Flush water at 6 bar enters a slurry separator through this pipe end. At one end it is welded into a DN50 flange, 20 mm thick with a 61.5 mm bore, and must stop 6 mm behind the sealing face to leave room for the weld; the other end takes the site's grip coupling for 60.3 mm pipe, up to 100 mm wide, which has to slide fully onto it when the line is parted. It must not rust. Yearly number: 60.

Depth in the flange matters, so the part sets it by itself: a 60.3 mm nose, 14 mm long, enters the bore until a 75 mm collar meets the flange's back. That leaves the 6 mm for the weld.

Beyond the collar a 30 mm taper leads down to the plain end, 155 mm long at 60.3 mm, so a 100 mm coupling slides right onto it. Its tip has a 1 mm chamfer to spare the coupling's rubber. The collar's length of 41 mm isn't set by any load.

It is turned in stainless 304 from hollow bar with a 55 mm bore, which saves drilling 240 mm deep. The thinnest wall is 2.65 mm, and 6 bar puts about 6 MPa in it.

The model, in CadQuery:

```python
"""Spigot. The plain end has the size of DN50 pipe, for the grip coupling of the flush line."""

import cadquery as cq

PIPE_D = 60.3
FLANGE_T = 20
FLANGE_ADDS = 6  # the pipe ends so far behind the face, and is welded there and at the flange's back
FLANGE_SOCKET = FLANGE_T - FLANGE_ADDS
SPIGOT_L, SPIGOT_D, SPIGOT_BORE, SPIGOT_NECK, SPIGOT_TAPER = 240, 75, 55, 55, 30


def turned(*outline):
    """An outline of (radius, z) points, revolved about z."""
    return cq.Workplane("XZ").polyline(outline).close().revolve(360, (0, 0, 0), (0, 1, 0))


r, big = PIPE_D / 2, SPIGOT_D / 2

result = turned((SPIGOT_BORE / 2, 0), (r, 0), (r, FLANGE_SOCKET), (big, FLANGE_SOCKET), (big, SPIGOT_NECK), (r, SPIGOT_NECK + SPIGOT_TAPER),
              (r, SPIGOT_L - 1), (r - 1, SPIGOT_L), (SPIGOT_BORE / 2, SPIGOT_L))
```
